The tub of a bench box for 96 pipette tips. Datum: box centre at bench level, x lengthwise, front at -y.
- Tip tray: 114 x 81 mm plate, underside at z 43. Its skirt, 110.4 x 77.4 mm, narrows 2° a side down to z 30. Ridges on the long faces (0.3 mm high, 20 mm long, at x ±27, peak at z 32) must snap in at under 10 N. End tabs, 20 mm wide and 1.2 mm thick, lie under z 43 and reach x ±58.7.
- Tips end at z 10.5, untouched.
- Lid: lands at z 43, 118 x 85 mm outside; its surrounding skirt, 1.2 mm thick with 0.3 mm play, ends at z 41.5, and at the back has four notches up to z 43 for the hinge's cheeks, 2.1 mm wide at x ±29.95 and ±42.05. Two 10 mm rings (bore 3.3, mouth 2.5 downward) turn at x ±36, y 46.2, z 41.5. A front flap's 7.5 mm window hooks at z 38.7, y -46, and must ride outward on closing.
- 300 N on the tray.
- See-through; 121 °C steam, ethanol, bleach.
- 500,000 a year.

Clear polypropylene bears the steam and shows the tips. Injection moulding suits the quantity, and I shape the tub for a straight pull: 1.5 mm walls with 2° of draft, and pins and lug on the parting line.

The wall's top carries the tray. A flange of 118 x 85 x 1.5 mm round it takes the lid, and is notched 20.6 mm wide at each end for the tabs. Inside, four beads stand 0.3 mm proud at z 33.2, just above the tray's ridges. The walls bow 0.26 mm to let these pass, and the beads are low enough to strip off the core.

Each 3 mm hinge pin spans two cheeks, which also locate the ring sideways. The 6.5 mm wide lug has a 35° ramp that throws the flap out, and a groove that keeps the lid's skirt from bowing. Two gussets carry it down the wall.

The floor is raised 1 mm inside a standing border, so the gate's stub stays off the bench. Its upper face lies 8 mm below the tips.

The model, in CadQuery:

```python
"""Base."""

from math import radians, tan
import cadquery as cq

wall, base_wall, play, rib_draft, lead_in = 1.2, 1.5, 0.3, 0.5, 0.5
base_l, base_w, base_r, base_draft, foot_r = 114, 81, 3.5, 2, 1.5  # outside, at the top
flange_l, flange_w, flange_r, flange_t = 118, 85, 3, 1.5
seat_z = 43  # the top of the flange carries tray and lid
flange_z = seat_z - flange_t
recess_l, recess_w, recess_h, recess_draft = 98, 65, 1, 60  # keeps the gate's stub and a bowed floor off the bench
rim_w = flange_w + 2 * (play + wall)
pip_d, pip_h = 2.4, 0.3  # what is left of a sprue, which is clipped off inside its recess
hinge_x, hinge_y, hinge_z = 36, 46.2, flange_z
pin_d = 3
knuckle_l = 10
cheek_t, cheek_h = 1.5, 3
cheek_x = knuckle_l / 2 + play + cheek_t / 2
lug_w, lug_z, lug_r, gusset_z = 6.5, 38.7, 0.8, 29
ridge, nose = (-45.3, 44), (-48.2, 42)  # y, z; the ramp between them throws the flap out as the lid comes down
heel_z, bead, bead_ramp = 40.4, (-46.7, 38.5), 0.6
ear_w = 20
snap_x, snap_l, snap_depth, snap_h, snap_ramp = 27, 20, 11, 0.3, 1.2  # the tray's ridges, which snap under the base's beads


def slope(angle):
    return tan(radians(angle))


def under(z):
    """The level plane at z that faces down."""
    return cq.Plane(origin=(0, 0, z), xDir=(1, 0, 0), normal=(0, 0, -1))


def mirrored(points):
    """The whole outline of a shape of which the points are the right half."""
    return [*points, *[(-u, v) for u, v in reversed(points)]]


def rounded(length, width, radius):
    return cq.Sketch().rect(length, width).vertices().fillet(radius)


def tub(plane, length, width, radius, depth, draft, edge_r, inset=0):
    """A drafted block with a rounded far edge; inset gives the room inside a wall of that thickness."""
    return (
        cq.Workplane(plane)
        .placeSketch(rounded(length - 2 * inset, width - 2 * inset, radius - inset))
        .extrude(depth - inset, taper=draft)
        .faces("<Z").edges().fillet(wall / 2 if inset else edge_r)
    )


def base_form(inset=0):
    return tub(under(seat_z), base_l, base_w, base_r, seat_z, base_draft, foot_r, inset)


def lug_pocket():
    """It cores the lug from below, and leaves two ribs."""
    side = (
        cq.Workplane("YZ")
        .polyline([(0, gusset_z), (0, flange_z - wall), (ridge[0], flange_z - wall), (ridge[0] - play, ridge[1] - base_wall),
                   (nose[0] + wall / 2, heel_z), (nose[0], heel_z), (nose[0], gusset_z)])
        .close()
        .extrude(lug_w / 2, both=True)
    )
    front = (
        cq.Workplane("XZ")
        .polyline(mirrored([(lug_w / 2 - wall, seat_z), (lug_w / 2 - wall + (seat_z - gusset_z) * slope(rib_draft), gusset_z)]))
        .close()
        .extrude(rim_w)
    )
    return side.intersect(front)


def latch_lug():
    """It hooks round the lid's skirt and keeps it from bowing; its ribs carry the beads and run down the wall as gussets"""
    root, hook_y = -base_w / 2 + wall, -rim_w / 2 - play
    side = (
        cq.Workplane("YZ")
        .moveTo(*bead)
        .lineTo(bead[0] + bead_ramp, lug_z)
        .lineTo(hook_y, lug_z)
        .lineTo(root, gusset_z)
        .lineTo(root, flange_z)
        .lineTo(hook_y, flange_z)
        .lineTo(hook_y, seat_z - lead_in)
        .lineTo(*ridge)
        .lineTo(*nose)
        .lineTo(nose[0], heel_z)
        .tangentArcPoint(bead, relative=False)
        .close()
        .extrude(lug_w / 2, both=True)
    )
    corners = cq.selectors.NearestToPointSelector((0, *ridge)) + cq.selectors.NearestToPointSelector((0, *nose))
    side = side.edges(corners).fillet(lug_r)
    front = (
        cq.Workplane("XZ")
        .polyline(mirrored([(lug_w / 2, ridge[1]), (lug_w / 2, flange_z), (lug_w / 2 - (flange_z - gusset_z) * slope(rib_draft), gusset_z)]))
        .close()
        .extrude(rim_w)
    )
    return side.intersect(front).cut(lug_pocket())


def snap_beads(width, top, depth, way):
    """Four low ridges on the long faces of a drafted body that is so wide at its top; way 1 stands outward, -1 inward"""
    def face(down):
        return width / 2 - down * slope(base_draft)

    pair = (
        cq.Workplane("YZ")
        .polyline([(face(depth - snap_ramp), top - depth + snap_ramp), (face(depth) + way * snap_h, top - depth),
                   (face(depth + snap_ramp), top - depth - snap_ramp), (face(depth) - way * snap_h, top - depth)])
        .close()
        .extrude(snap_l / 2, both=True)
        .mirror("XZ", union=True)
    )
    return pair.translate((-snap_x, 0, 0)).union(pair.translate((snap_x, 0, 0)))


root = base_w / 2 - wall
flange = cq.Workplane(under(seat_z)).placeSketch(rounded(flange_l, flange_w, flange_r)).extrude(flange_t)
base = base_form().union(flange).union(latch_lug())

# Hinge pins, each between two gusseted cheeks
cheek = (
    cq.Workplane("YZ")
    .polyline([(root, seat_z), (root, hinge_z - cheek_h), (hinge_y, hinge_z - pin_d / 2), (hinge_y, seat_z)])
    .close()
    .extrude(cheek_t / 2, both=True)
)
pin = cq.Workplane("XY").cylinder(2 * cheek_x + cheek_t, pin_d / 2).rotate((0, 0, 0), (0, 1, 0), 90)
for x in (-hinge_x, hinge_x):
    base = (
        base.union(cheek.translate((x - cheek_x, 0, 0)))
        .union(cheek.translate((x + cheek_x, 0, 0)))
        .union(pin.translate((x, hinge_y, hinge_z)))
    )

# Notches for the tray's ears; steam gets in round them, under the lid's skirt
base = base.cut(cq.Workplane(under(seat_z)).rect(flange_l, ear_w + 2 * play).extrude(flange_t))

base = base.cut(base_form(base_wall))
base = base.union(snap_beads(base_w - 2 * base_wall, seat_z, snap_depth - snap_ramp, -1))

# The floor is raised inside a standing border, and gated in its middle
recess = cq.Workplane("XY").placeSketch(rounded(recess_l, recess_w, base_r)).extrude(recess_h, taper=recess_draft)
base = base.union(recess.translate((0, 0, base_wall))).cut(recess)
base = base.union(cq.Workplane(under(recess_h)).circle(pip_d / 2).extrude(pip_h))

result = base
```
